Design the top cover of the robot's nose; 40 a year. Datum: middle of the lifting bar's top face; x forward, z up. The bar is 50 × 904 mm, and the cover rests on it.

- M20 lifting eyes screw into the bar at y = ±415.
- Camera head, 9 kg: centre x = 25, four M6 on a 104 mm circle at 45°, cable at x = 45.
- Lamps, M12 studs: x = 67, y = ±365. Aerial, M12: x = −75, y = 230.
- Roof: front edge at x = −145.
- Sloping front plate, joined permanently: from x = 95, z = 0 to x = 263, z = −327.
- Removable side panels: leaning in 13.5°, inner faces at y = ±519 if extended to z = 0; front edges run from x = 15, z = −280 to x = −145, z = −30.
- Fixed cheeks below the sides: top edges at z = −337, outer faces from y = ±479 at x = 15 to y = ±511 at x = 263.

Each side must admit cooling air through at least 40 cm², with no gap over 12 mm. It stands in rain and heat.

Top, both sides and a ledge below each side are one sheet of 2 mm DC01, laser-cut and folded along four straight lines, then welded to the front plate and the cheeks and painted against rust. The top's two short edges, 237 mm each, are therefore folds, with no joint for rain to enter; of its long edges, the front one is welded and the rear one is the seam to the roof.

The top is 1,019 mm wide inside and lies flat on the bar. The lifting eyes pass through 22 mm holes and squeeze the sheet against the bar, so lifting force never goes through the cover. Two of the camera's screws also reach the bar; the other two hold in the sheet.

The sides lean in 13.5° like the side panels, but about 10 mm further inboard. Their rear edges tuck behind the panels' front edges. The panels can then come off alone, and the overlap hides the slot between them. It is still 7 mm wide, and rain that runs down the cover's sides will enter there, as it will through the air slots. A 3 mm seam separates the top from the roof; some rain will pass it.

Each side has 18 slanted slots of 30 × 10 mm, together 50 cm². The sides follow the front plate down to its foot at z = −327.

A side that ended on a line from that foot to x = 10, z = −292 would leave an opening 77 to 101 mm wide to the cheek, against the limit of 12 mm. Each side therefore runs on to z = −337 and turns in as a level ledge, which lies on the cheek's top edge and is welded to it. The ledge and the 45 mm of side above it start at x = 18, just ahead of the side panels, so that these still come off alone. Water leaves each ledge through three 10 mm holes beside the fold, and through the 8 mm slot that remains under the front plate's foot.

The model, in build123d:

```python
"""Nose cap. The brief's datum lies at x = 215, y = 0, z = 1142 here."""

from functools import cache
from math import atan2, cos, degrees, radians, sin, tan
from build123d import *

CLEAR = {3: 3.4, 4: 4.5, 5: 5.5, 6: 6.6, 8: 9, 10: 11, 12: 13.5, 20: 22}
POST_X = (-915, 215)
TUBE = 30
SKIN = 2
SEAM = 3
SIDE_W = 588
SEAM_Z = 1112
NOSE_X = 478
CREASE = [(-735, 898), (230, 862)]
SHOULDER_LEAN = 17.5
FLANK_Z, CREASE_R = (1075, 885), 60  # for the side panels, whose lean the cover copies: heights of the ends of a shallow crease, and the radius of such a bend
BROW = (-1035, 1048)
TAIL_SLOPE = 40
ROOF_FRONT = 70
CAP_Z = SEAM_Z + TUBE
CAP_FRONT = 310
CAP_EAVE = 815
CAP_LEDGE_Z = CAP_EAVE - 10 + SKIN  # the ledges lie on the cheeks' top edges
CAP_LEDGE_X = (CREASE[1][0] + SEAM, NOSE_X)  # from a seam ahead of the side panels to the front plate's foot
SKIRT_REAR = (-1050, 335)
SKIRT_FLARE = 7.3
CHEEK_STEP = 22  # the cheeks' upper part lies that far inside the skirts' plane
PTZ_X = 240
PTZ_PCD = 104
EYE_W = 415
HEADLAMP = (282, 365)
ANTENNA = (140, 230)


def pairs(ring):
    return zip(ring, [*ring[1:], ring[0]])


def rod(d, start, end, mode=Mode.ADD):
    """A cylinder between two points."""
    way = Vector(end) - Vector(start)
    add(Solid.make_cylinder(d / 2, way.length, Plane(start, z_dir=way)), mode=mode)


def polar(centre, r, angle):
    return centre[0] + r * cos(radians(angle)), centre[1] + r * sin(radians(angle))


def normal(ring):
    return sum((a.cross(b) for a, b in pairs(ring)), Vector()).normalized()


def trimmed(ring, at, way):
    """What lies of a flat outline on the side of a line toward which way points."""
    kept = []
    for a, b in pairs(ring):
        da, db = (a - at).dot(way), (b - at).dot(way)
        kept += [a] * (da >= 0) + ([a + (b - a) * (da / (da - db))] if da * db < 0 else [])
    return kept


def fold(facets, outside, t=SKIN, r=SKIN):
    """Sheet of thickness t on the outer side of flat facets. A facet that shares an edge with an earlier one hangs on it by a bend of inside radius r; a shallow crease comes out rounder."""
    rings = [[Vector(p) for p in facet] for facet in facets]
    if normal(rings[0]).dot(Vector(outside)) < 0:
        rings[0].reverse()
    bends = []
    for k in range(1, len(rings)):
        j, a, axis, same = next((j, a, (b - a).normalized(), (b - a).dot(d - c) > 0) for j in range(k) for a, b in pairs(rings[j]) for c, d in pairs(rings[k])
                                if all((p - a).cross((b - a).normalized()).length < 1e-4 for p in (c, d)) and ((c + d) / 2 - a).dot((c + d) / 2 - b) < 0)
        if same:
            rings[k].reverse()
        bends.append((j, k, a, axis))
    normals, rests = [normal(ring) for ring in rings], []
    for j, k, a, axis in bends:
        back, on, angle = normals[j].cross(axis), axis.cross(normals[k]), normals[j].get_angle(normals[k])
        inside = r if angle > 5 else CREASE_R
        radius = inside if on.dot(normals[j]) < 0 else -inside - t
        setback = abs(radius) * tan(radians(angle / 2))
        rings[j], rings[k] = trimmed(rings[j], a + back * setback, back), trimmed(rings[k], a + on * setback, on)
        rests.append((a + back * setback, back, a + on * setback, on, radius, angle))
    solids = [Solid.extrude(Face(Wire.make_polygon(ring)), n * t) for ring, n in zip(rings, normals)]
    for (j, k, a, axis), (start, back, end, on, radius, angle) in zip(bends, rests):
        spans = [[(p - a).dot(axis) for p in rings[i] if abs((p - at).dot(way)) < 1e-5] for i, at, way in ((j, start, back), (k, end, on))]
        p, q, n = start + axis * max(map(min, spans)), start + axis * min(map(max, spans)), normals[j]
        solids.append(Solid.revolve(Face(Wire.make_polygon([p, q, q + n * t, p + n * t])), angle, Axis(start - n * radius, axis if radius > 0 else -axis)))
    add(solids[0].fuse(*solids[1:], tol=1e-4) if bends else solids[0])


def through(a, b, c, outward=(0, 1, 0)):
    n = normal([Vector(a), Vector(b), Vector(c)])
    return Plane(a, z_dir=n if n.dot(Vector(outward)) > 0 else -n)


def station(x, z=0.0, lean=0.0):
    """A plane across the robot, leaning forward at its top."""
    return Plane((x, 0, z), x_dir=(0, 1, 0), z_dir=(cos(radians(lean)), 0, -sin(radians(lean))))


def across(a, b):
    """The plane across the robot through two (x, z) points."""
    return station(*a, degrees(atan2(b[0] - a[0], b[1] - a[1])))


def level(z):
    return Plane.XY.offset(z)


def meet(p, q, r):
    """The corner where three planes meet."""
    a, b, c = p.z_dir, q.z_dir, r.z_dir
    return (b.cross(c) * a.dot(p.origin) + c.cross(a) * b.dot(q.origin) + a.cross(b) * c.dot(r.origin)) / a.dot(b.cross(c))


def on(plane, x, z):
    """The point of a side facet at that x and z."""
    return meet(plane, station(x), level(z))


def flip(p, side=-1):
    return Vector(Vector(p).X, side * Vector(p).Y, Vector(p).Z)


def both(half):
    """A facet across the whole robot from the corners of its left half."""
    return [*half, *map(flip, half[::-1])]


def pierce(d, points, way, depth=3 * SKIN):
    for p in points:
        rod(d, Vector(p) - Vector(way) * depth, Vector(p) + Vector(way) * depth, Mode.SUBTRACT)


SHOULDER = through(*((x, SIDE_W, z) for x, z in CREASE), (CREASE[0][0], SIDE_W - tan(radians(SHOULDER_LEAN)), CREASE[0][1] + 1))
SLOPE = station(*BROW, TAIL_SLOPE).reverse()
FLANK_CREASE = [meet(SHOULDER, edge, level(z)) for edge, z in zip((SLOPE.offset(-SEAM), across(CREASE[1], (ROOF_FRONT, SEAM_Z))), FLANK_Z)]
FLANK = through(*FLANK_CREASE, FLANK_CREASE[1] + (1, 0, 0))
CAP_SIDE = Plane((0, SIDE_W, CAP_EAVE), x_dir=(1, 0, 0), z_dir=FLANK.z_dir)
CAP_SLOPE = across((NOSE_X, CAP_EAVE), (CAP_FRONT, CAP_Z))
CHEEK = Plane((*SKIRT_REAR, 0), x_dir=(0, 0, 1), z_dir=(-sin(radians(SKIRT_FLARE)), cos(radians(SKIRT_FLARE)), 0)).offset(-CHEEK_STEP)  # the left cheek's inner face
PTZ_SCREWS = [polar((PTZ_X, 0), PTZ_PCD / 2, a) for a in (135, 225, 45, 315)]  # the first two pass through the lifting bar


@cache
def make_nose_cap():
    rear, front = (on(CAP_SIDE, x, CAP_Z) for x in (ROOF_FRONT + SEAM, CAP_FRONT))
    ledge_rear, ledge_front = (on(CAP_SIDE, x, CAP_LEDGE_Z) for x in CAP_LEDGE_X)
    side = [rear, front, meet(CAP_SIDE, CAP_SLOPE, level(CAP_EAVE)), ledge_front, ledge_rear,
            *(on(CAP_SIDE, x, CAP_EAVE + 35) for x in (CAP_LEDGE_X[0], CREASE[1][0] - 5)), on(CAP_SIDE, ROOF_FRONT + SEAM, CAP_Z - 70)]
    ledge = [ledge_rear, ledge_front, *(on(CHEEK, x, CAP_LEDGE_Z) for x in CAP_LEDGE_X[::-1])]  # closes the opening between side and cheek
    with BuildPart() as cap:
        fold([both([rear, front]), side, [flip(p) for p in side], ledge, [flip(p) for p in ledge]], (0, 0, 1))
        for k in (1, -1):
            with BuildSketch(Plane(flip(on(CAP_SIDE, 255, 1005), k), x_dir=(1, 0, 0), z_dir=flip(CAP_SIDE.z_dir, k))) as vents:
                with Locations([(row * 32 + n * 24 - 60, k * row * 52) for row in range(3) for n in range(6)]):
                    SlotOverall(30, 10, rotation=k * 60)
            extrude(vents.sketch, SKIN, mode=Mode.SUBTRACT)
        up = (0, 0, 1)
        pierce(CLEAR[20], [(POST_X[1], y, CAP_Z) for y in (-EYE_W, EYE_W)], up)
        pierce(12.5, [(HEADLAMP[0], y, CAP_Z) for y in (-HEADLAMP[1], HEADLAMP[1])] + [(*ANTENNA, CAP_Z)], up)
        pierce(CLEAR[6], [(*p, CAP_Z) for p in PTZ_SCREWS], up)
        pierce(24, [(PTZ_X + 20, 0, CAP_Z)], up)
        pierce(10, [(x, k * (SIDE_W - 13), CAP_LEDGE_Z) for x in (255, 355, 455) for k in (1, -1)], up)  # drains
    return cap.part


result = make_nose_cap()
```
